A greased 6.95 mm ball sits in a 7 mm cross bore of a 12 mm aluminium post, its centre on the post's axis, and is pulled away from the bore's open end by an air muscle that can't push back. Something must close that end, keep the ball in its seat when the muscle is slack, and still let a small screwdriver reach the slot in the ball's back. It must stay below the post's surface, 6 mm from the ball's centre, and stand damp and disinfectant; 400 are used a year.

Since the muscle only pulls, this piece never carries the working load. A press fit is enough, and acetal won't scratch the ball or mind the wet.

It is 7.06 mm across in the 7 mm bore, knurled for grip, with a short lead at its inner end. It runs from 2.1 to 4.7 mm behind the ball's centre. That is 1.3 mm below the post's surface at the bore's middle, but the post is round, and at the bore's two sides its surface lies only √(6² − 3.5²) = 4.87 mm out: there the plug is sunk just 0.17 mm. An end at 5.2 mm would look safe at the middle, 0.8 mm down, and stand 0.33 mm proud at the sides. The shorter plug still has 2.3 mm of knurl at full size.

The face toward the ball is a cone of 118°, the point of an ordinary drill. Its depth is set so that it would just touch a 7 mm sphere, which leaves the 6.95 mm ball free to turn but unable to leave its seat. A 2.5 mm hole through the middle admits the screwdriver. Cup, hole, knurl and outside are all made from one end, so the plug is turned and parted off in one chucking.

The part in CadQuery (millimetres):

```python
"""Post plug."""

import math
import cadquery as cq

SOCKET_D = 7
# The plug ends below the round post's surface even at the bore's sides, 4.87 from the ball's centre
PLUG_FROM, PLUG_TO, PLUG_HOLE = 2.1, 4.7, 2.5  # a driver reaches the ball's slot through the plug
CUP_D = 6
CUP_TIP = SOCKET_D / 2 / math.sin(math.radians(59))
CUP_RIM, CUP_HOLE = (CUP_TIP - d / 2 / math.tan(math.radians(59)) for d in (CUP_D, PLUG_HOLE))
PLUG_PROFILE = [(PLUG_HOLE / 2, CUP_HOLE), (CUP_D / 2, CUP_RIM), (CUP_D / 2, PLUG_FROM), (SOCKET_D / 2 - 0.15, PLUG_FROM), (SOCKET_D / 2 + 0.03, PLUG_FROM + 0.3),
                (SOCKET_D / 2 + 0.03, PLUG_TO), (PLUG_HOLE / 2, PLUG_TO)]  # its seat is knurled

result = cq.Workplane("XZ").polyline(PLUG_PROFILE).close().revolve(360, (0, 0, 0), (0, 1, 0))
```
